Both eyes of a humanoid's face tilt together, 20° up and down at up to 300° a second, on a part that also carries the servo for looking sideways. The datum is the midpoint between the eye centres, which lie 32 mm to each side: 3 mm pins on that line leave the part 5.3 to 8.7 mm from the middle on each side, between a fixed bridge and the eyelids; each 30 mm eyeball is open behind and pans 30° each way on an upright M2 screw with a 3 mm shoulder, put in from below at its centre. The pan servo (23 × 10 mm, lug holes 28 mm apart) points its shaft down at 3 mm to the right and 23 mm back, and a tilt rod pushes with up to 20 N on an M2 pin 35 mm back, 3.5 mm up and 13 mm to the right; 40 a year, indoors.

The part is a small deck with arms reaching forward, light enough for quick eye movement. It is printed in PA12; at 40 a year no tool would pay, and the loads are small.

The deck is 3 mm thick and lies behind the eyeballs, with a window for the servo. Three millimetres is short for the servo's screws, so bosses behind them make 5.5 mm of depth.

Two hubs, 3 mm thick, run on the pins with 0.2 mm of play. They fill the space from 5.6 to 8.6 mm, which leaves 0.3 mm to the bridge and 0.1 mm to the lids.

An arm 5 mm high enters each eyeball from behind and ends in a 7 mm boss at its centre, so the eye pans about its own middle and its gap to the lid stays even. The arm narrows to 4 mm toward the deck. The eye screws and the tilt pin go into metal inserts in 3 mm holes, because M2 threads in nylon would wear.

CAD program (OpenSCAD, mm):

```openscad
// Eye cradle. Tilts about the line through both eye centres, which is its x axis.

$fn = 96;
eps = 0.01;

SIDES = [1, -1];
SMALL_PILOT_D = 1.7;
EYE_X = 32;
WEB_X = 22;
CRADLE_PIN = [35, 3.5];
PAN_SERVO = [-3, 23];
CRADLE_DECK = [2, 5];
EYE_BOSS = [7, 5];
// micro servo
SERVO_LENGTH = 23;
SERVO_WIDTH = 10;
SERVO_ABOVE = 5;
SERVO_AXIS = 6;
SERVO_HOLES = 28;
LEVER_T = 3;
LEVER_EYE = 7;
PIVOT_D = 3;
PLAY = 0.2;
INSERT_D = 3;  // under the pivot screws: outside
WINDOW_DEPTH = 5.5;

HORN = SERVO_ABOVE + 1;  // a lever's near face above the servo's lugs

low = CRADLE_DECK[0];
high = CRADLE_DECK[1];

// A lever: two round eyes [u, v, diameter] joined by their tangents, extruded along x or z.
module bar(spots, along, lo, hi) {
    rotate(along == "x" ? [90, 0, 90] : [0, 0, 0])
        translate([0, 0, lo])
            linear_extrude(hi - lo)
                hull()
                    for (p = spots)
                        translate([p[0], p[1]]) circle(d = p[2]);
}

// A half and its mirror image.
module both() {
    children();
    mirror([1, 0, 0]) children();
}

module deck() {
    translate([0, 0, low])
        linear_extrude(high - low)
            polygon([
                [EYE_X + 3, 15.5], [EYE_X + 3, 23], [23, 31],
                [-23, 31], [-EYE_X - 3, 23], [-EYE_X - 3, 15.5]
            ]);
}

module at_servo_screws() {
    for (s = SIDES)
        translate([SERVO_AXIS + s * SERVO_HOLES / 2, 0, 0]) children();
}

// A boss behind each screw where the web is thin.
module servo_bosses() {
    at_servo_screws() cylinder(d = 5.6, h = WINDOW_DEPTH);
}

// A window in a web, with its screw holes.
module servo_window() {
    half = SERVO_LENGTH / 2 + 0.2;
    translate([SERVO_AXIS - half, -SERVO_WIDTH / 2 - 0.2, -1])
        cube([2 * half, SERVO_WIDTH + 0.4, WINDOW_DEPTH + 1 + eps]);
    at_servo_screws()
        translate([0, 0, -1])
            cylinder(d = SMALL_PILOT_D, h = WINDOW_DEPTH + 1 + eps);
}

difference() {
    union() {
        deck();
        both() {
            bar([[0, 0, 7], [15.5, 3, 4]], "x", 5.6, 8.6);
            bar([[EYE_X, 0, EYE_BOSS[0]], [EYE_X, 18, 4]], "z", -EYE_BOSS[1] / 2, EYE_BOSS[1] / 2);
        }
        bar([[31.5, CRADLE_PIN[1], 3], [CRADLE_PIN[0], CRADLE_PIN[1], LEVER_EYE]],
            "x", -WEB_X + HORN, -WEB_X + HORN + LEVER_T);
        translate([PAN_SERVO[0], PAN_SERVO[1], low]) servo_bosses();
    }

    // eye pivots
    both()
        translate([EYE_X, 0, 0]) cylinder(d = INSERT_D, h = 10, center = true);

    // tilt pivot
    rotate([0, 90, 0]) cylinder(d = PIVOT_D + PLAY, h = 20, center = true);

    // cradle pin
    translate([-20, CRADLE_PIN[0], CRADLE_PIN[1]])
        rotate([0, 90, 0]) cylinder(d = INSERT_D, h = 20);

    translate([PAN_SERVO[0], PAN_SERVO[1], low]) servo_window();
}
```
